Lab tubes sit in this removable piece while a hot plate beneath heats it to 105 °C and shakes it on a 3 mm orbit at 1,500 rpm. It must hold at least 36 tubes of 1.5 ml: 10.8 mm wide under a 13 mm rim, 39 to 40.6 long, tapering by about 10.5 degrees a side over the last 18 mm, in holes of 11.0 to 11.6 mm; pitch at least 13.5 mm, or 17 in line with the lids' hinges. From its centre, the 126 by 108 mm plate offers M4 threads at (±48, ±50) and 4 mm pins, 5 mm proud, at (0, ±28). A plastic cover with 128 by 81 mm of room at its top fits over it, with 6 mm pegs, 8 long, at (-32, -8) and (32, 8), held by 2.9 mm tapping screws from below. Users wash it; the yearly number is 1,500.

Eight by five wells at 16 mm pitch give 40 tubes within the cover's room. Lids cannot lie in line at that pitch, so they point diagonally, where there is 22.6 mm.

It is milled from aluminium 6061-T6, which conducts well. It is 33.5 mm high in all: a body of 126 by 78 mm on a 4 mm foot of the plate's full size. The foot carries the four screw holes outside the body, where a key reaches them.

Each well is 11.1 mm wide for 9.5 mm, then follows the tube's taper. Below 7 mm diameter the taper is made in steps with stock drills from 7 down to 4.5 mm, which needs no special cutter. About 3.5 mm of floor is left.

The pin holes are 4.2 mm with 9 mm wide countersinks, so the block finds its place when lowered slightly off. The pegs enter 6.5 mm bores between the wells, and a 2 mm web in each takes the screw's head from below.

The part in CadQuery (millimetres):

```python
"""Block."""

from math import radians, tan
import cadquery as cq

PITCH, COLUMNS, ROWS = 16, 8, 5
WELL_D, WELL_STRAIGHT, WELL_CONE = 11.1, 9.5, 10.5  # for the 1.5 ml microtube: 10.8 under the rim, cone over the last 18
TIP_DRILLS, TIP_STEP = (7, 6.5, 6, 5.5, 5, 4.5), 0.5  # they follow the cone to the tube's tip, in place of a form drill
PLATE = (126, 108)
BLOCK_W, BLOCK_H, FOOT_T = 78, 33.5, 4
BLOCK_SCREWS = [(x, y) for y in (-50, 50) for x in (-48, 48)]
PEGS = [(-32, -8), (32, 8)]
PEG_H = 8
PEG_BORE = 6.5
PEG_WEB = 2
DOWELS = [(0, -28), (0, 28)]
DOWEL_D = 4
DOWEL_PROUD = 5
DOWEL_HOLE = DOWEL_D + 0.2
DOWEL_MOUTH = 9
WELLS = [((i - (COLUMNS - 1) / 2) * PITCH, (j - (ROWS - 1) / 2) * PITCH) for j in range(ROWS) for i in range(COLUMNS)]
UP = (True, True, False)


def drilled(d, z0, z1, at):
    """Blind holes from z0 to z1, with the cone of a 118 degree drill beyond."""
    tip = z1 + (1 if z1 > z0 else -1) * d / 2 / tan(radians(59))
    return revolved([(0, z0), (d / 2, z0), (d / 2, z1), (0, tip)], at)


def revolved(profile, at):
    """Bodies turned about z from (radius, height) points."""
    body = cq.Workplane("XZ").polyline(profile).close().revolve(360, (0, 0), (0, 1)).val()
    return cq.Workplane("XY").pushPoints(at).eachpoint(lambda loc: body.moved(loc))


def cone_depth(d):
    """How deep in a well its cone has this diameter."""
    return WELL_STRAIGHT + (WELL_D - d) / 2 / tan(radians(WELL_CONE))


def make_block():
    well, depth = [(0, 0), (WELL_D / 2 + 0.3, 0), (WELL_D / 2, 0.3), (WELL_D / 2, WELL_STRAIGHT)], cone_depth(TIP_DRILLS[0])
    for d in TIP_DRILLS:
        well += [(d / 2, depth), (d / 2, cone_depth(d - TIP_STEP))]
        depth = cone_depth(d - TIP_STEP) + TIP_STEP / 2 / tan(radians(59))
    well.append((0, well[-1][1] + well[-1][0] / tan(radians(59))))
    seat = BLOCK_H - PEG_H
    upper = cq.Workplane("XY", origin=(0, 0, FOOT_T)).box(PLATE[0], BLOCK_W, BLOCK_H - FOOT_T, centered=UP)
    return (
        cq.Workplane("XY")
        .box(*PLATE, FOOT_T, centered=UP)
        .edges("|Z")
        .fillet(2)
        .union(upper)
        .cut(revolved([(r, BLOCK_H - depth) for r, depth in well], WELLS))
        .cut(drilled(DOWEL_HOLE, 0, DOWEL_PROUD + 1, DOWELS))
        .cut(revolved([(0, 0), (DOWEL_MOUTH / 2, 0), (0, DOWEL_MOUTH / 2)], DOWELS))
        .pushPoints(BLOCK_SCREWS)
        .circle(4.5 / 2)
        .cutBlind(FOOT_T)
        .pushPoints(PEGS)
        .circle(PEG_BORE / 2)
        .cutBlind(seat - PEG_WEB)
        .copyWorkplane(cq.Workplane("XY", origin=(0, 0, BLOCK_H)))
        .pushPoints(PEGS)
        .cboreHole(3.2, PEG_BORE, PEG_H)
    )


result = make_block()
```
